Each drive wheel of a 27.5 kg indoor robot has its own short axle, driven by a toothed belt. Four axles are needed a year.

Distances run inward from the wheel's centre plane:

- Two 6001 bearings (12 × 28 × 8) in a fixed housing, at 15 to 23 mm and 37 to 45 mm.
- Wheel hub: bore 12, from the outer bearing's face to 15 mm beyond the centre plane, with a keyway for a 4 × 4 × 16 key centred on the plane. It must press on the outer bearing's inner ring, and come off from outside with the bearings left in place.
- Belt pulley: bore 12, from 51 to 74 mm, with a like key centred at 65 mm. Its belt runs at 58.5 mm. Two set screws of its own, one on the key and one on the axle, keep it from sliding.

Loads: up to 470 N on the wheel, with 200 N sideways at its tread, 97.5 mm from the axis; 5 N m peak torque, 157 N belt pull. The axle turns at up to 118 rpm, indoors and dry.

Bearings, hub and pulley all have 12 mm bores, so the axle is a 12 mm shaft with one 15 mm collar. The collar fills the 14 mm between the bearings and locates both. It is turned from C45 bar, with milled keyways and ground seats.

The worst bending is at the outer bearing: 470 N × 19 mm + 200 N × 97.5 mm = 28.4 N m, or 168 MPa in a 12 mm section. That is half the yield of normalised C45, about 340 MPa. But the axle turns, so the bending reverses with every turn. Smooth C45 endures about 280 MPa of that for good, and under a pressed-on bearing only half, 140 MPa. The 470 N alone make 53 MPa, which the axle endures. The full side load is over the limit, and is allowed only as a hand's brief push: the axle should stand some 100,000 turns of it, or 14 hours at 118 rpm. At 5 N m a key carries 833 N. On the 1.5 mm that stands out of the axle, over 12 mm of straight length, that is 46 MPa.

The bearing seats are 12.01 mm for a light press. The ends are 11.97 mm, so the bearings pass over them freely and hub and pulley slide on. Both keyways are 2.5 mm deep.

The axle is 91 mm long. Its outer end stops 1 mm inside the hub's face and has an M4 thread, so a screw and washer clamp the hub against the bearing, not against the axle.

The model, in build123d:

```python
"""Axle. z runs outward from the robot's middle; the wheel's centre plane is z = 165."""

import math
from build123d import *

PITCH = {3: 0.5, 4: 0.7, 5: 0.8, 6: 1, 8: 1.25}
TAPPED = {4: 10, 5: 14}  # depth of blind threads
AXLE_D, AXLE_FROM, AXLE_TO, COLLAR_D = 12, 88, 179, 15
BEARING_W = 8
BEARINGS_AT = (120, 142)
KEY_W = 4
KEY_L = 16
KEY_SHAFT = 2.5
KEYS_AT = (100, 165)


def tan(a):
    return math.tan(math.radians(a))


def blind(plane, d, depth=None):
    """A blind tapped hole that enters against the plane's z: thread, tap drill and its point."""
    depth = depth or TAPPED[d]
    core, drilled = (d - PITCH[d]) / 2, depth + 3 * PITCH[d]
    with BuildSketch(Plane(plane.origin, plane.x_dir, -plane.y_dir), mode=Mode.PRIVATE) as section:
        Polygon((0, 0), (0, -drilled - core / tan(59)), (core, -drilled), (core, -depth), (d / 2, -depth), (d / 2, 0), align=None)
    revolve(section.sketch, Axis(plane.origin, plane.z_dir), mode=Mode.SUBTRACT)


HUB_FROM = BEARINGS_AT[1] + BEARING_W
BEARING_SEAT = AXLE_D + 0.01
SLIP_SEAT = AXLE_D - 0.03
LEAD_IN = 0.5


def turned_profile(points):
    """Revolves an outline of (diameter, z) points about z."""
    with BuildSketch(Plane.XZ, mode=Mode.PRIVATE) as section:
        Polygon(*[(d / 2, z) for d, z in points], align=None)
    revolve(section.sketch, Axis.Z)


AXLE_OUTLINE = [(SLIP_SEAT - 2 * LEAD_IN, AXLE_FROM), (SLIP_SEAT, AXLE_FROM + LEAD_IN), (SLIP_SEAT, BEARINGS_AT[0] - 1), (BEARING_SEAT, BEARINGS_AT[0]),
                (BEARING_SEAT, BEARINGS_AT[0] + BEARING_W), (COLLAR_D, BEARINGS_AT[0] + BEARING_W), (COLLAR_D, BEARINGS_AT[1]), (BEARING_SEAT, BEARINGS_AT[1]),
                (BEARING_SEAT, HUB_FROM - 0.5), (SLIP_SEAT, HUB_FROM), (SLIP_SEAT, AXLE_TO - LEAD_IN), (SLIP_SEAT - 2 * LEAD_IN, AXLE_TO)]

with BuildPart() as part:
    turned_profile([(0, AXLE_FROM), *AXLE_OUTLINE, (0, AXLE_TO)])
    with BuildSketch(Plane.YZ.offset(AXLE_D / 2 - KEY_SHAFT)):
        with Locations(*[(0, z) for z in KEYS_AT]):
            SlotOverall(KEY_L, KEY_W, rotation=90)
    extrude(amount=AXLE_D, mode=Mode.SUBTRACT)
    blind(Plane.XY.offset(AXLE_TO), 4)

result = part.part
```
